We need the last gear of a toy car's drive, fixed on the rear axle. The axle is 2 mm steel, knurled under the gear. Measure along it from the free end of the driving pinion. That pinion has 10 teeth of module 0.5, a 20° pressure angle and a profile shift of +0.25. It is nylon, 4.4 mm long, and sits 12.5 mm from the axle. The ratio is 4:1.

A 6 mm worm passes alongside: from 2.4 mm onward, stay within 6 mm of the axle's centre. The well around the gear has a radius of 11.1 mm and runs from −0.5 to 5.4 mm. The gear turns at 65 rpm with 0.019 N·m, and sees 0.094 N·m if the motor stalls. It runs indoors, dusty and without upkeep. Quantity: 50,000 a year.

A 4:1 ratio on a 10-tooth pinion gives 40 teeth, and a shift of −0.25 balances the pinion's, so the 12.5 mm centre distance holds. The tips reach a radius of 10.4 mm, 0.7 mm inside the well.

The worm limits the toothed rim to 2.4 mm. I make it 1.8 mm and leave 0.6 mm of air. At stall the teeth carry 0.094/0.010 = 9.4 N, about 30 MPa with a form factor of 0.35. Moulded acetal takes that and runs well on nylon.

So thin a rim would wobble and slip on the axle by itself. A 4.4 mm hub carries the bore on to 5 mm, clear of the worm. The bore is 1.95 mm, a press fit over the knurl, with a chamfer at the hub end where the axle enters.

The model, in build123d:

```python
"""Axle gear."""

from math import acos, cos, pi, radians, sin, tan
from build123d import *

DRAFT = 0.6
AXLE_POINT = 0.3
BORE = 1.95
MODULE, PRESSURE_ANGLE = 0.5, 20
AXLE_TEETH = 40
SHIFT, BACKLASH = 0.25, 0.06  # profile shift of the pinion; taken off each tooth
AXLE_GEAR_W = 1.8
GEAR_HUB_D, GEAR_HUB_L = 4.4, 5
LEAD = pi * MODULE
CUT = Mode.SUBTRACT


def drafted(sketch, start, end, mode=Mode.ADD, lean=DRAFT):
    """Extrudes a sketch from the height start to the height end, narrowing by the draft."""
    base = Plane((0, 0, start), x_dir=(1, 0, 0), z_dir=(0, 0, end - start))
    for face in sketch.faces():
        with BuildPart() as feature:
            extrude(face.moved(Pos(0, 0, start)), abs(end - start), dir=base.z_dir)
            if lean:
                draft(feature.faces().filter_by(Plane.XY, reverse=True), base, lean)
        add(feature.part, mode=mode)


def boss(d, start, end, mode=Mode.ADD, lean=DRAFT):
    with BuildSketch() as plan:
        Circle(d / 2)
    drafted(plan.sketch, start, end, mode, lean)


def hole(d, start, end):
    boss(d, start, end, CUT, lean=0)


def gear_outline(teeth, shift=0.0):
    """Involute teeth of full depth, the first on +X."""
    pitch, alpha = MODULE * teeth / 2, radians(PRESSURE_ANGLE)
    base, root, tip = pitch * cos(alpha), pitch - (1.25 - shift) * MODULE, pitch + (1 + shift) * MODULE
    half = (LEAD / 2 + 2 * shift * MODULE * tan(alpha) - BACKLASH) / (2 * pitch) + tan(alpha) - alpha
    start = max(base, root)

    def flank(r, tooth, side):
        roll = acos(base / max(r, base))
        angle = 2 * pi * tooth / teeth + side * (half - tan(roll) + roll)
        return r * cos(angle), r * sin(angle)

    with BuildSketch() as outline:
        with BuildLine():
            for k in range(teeth):
                for side in (-1, 1):
                    ThreePointArc(*[flank(r, k, side) for r in (start, (start + tip) / 2, tip)])
                    if root < base:
                        Line(flank(root, k, side), flank(base, k, side))
                RadiusArc(flank(tip, k, -1), flank(tip, k, 1), -tip)
                RadiusArc(flank(root, k, 1), flank(root, k + 1, -1), -root)
        make_face()
    return outline.sketch


def lead_in(d, z, way):
    """Chamfers the mouth of a bore at the height z; way points into the bore."""
    boss(d + 2 * AXLE_POINT, z, z + way * AXLE_POINT, CUT, lean=45)


with BuildPart() as gear:
    extrude(gear_outline(AXLE_TEETH, -SHIFT), AXLE_GEAR_W, dir=(0, 0, 1))
    boss(GEAR_HUB_D, AXLE_GEAR_W, GEAR_HUB_L)
    hole(BORE, 0, GEAR_HUB_L)
    lead_in(BORE, GEAR_HUB_L, -1)

result = gear.part
```
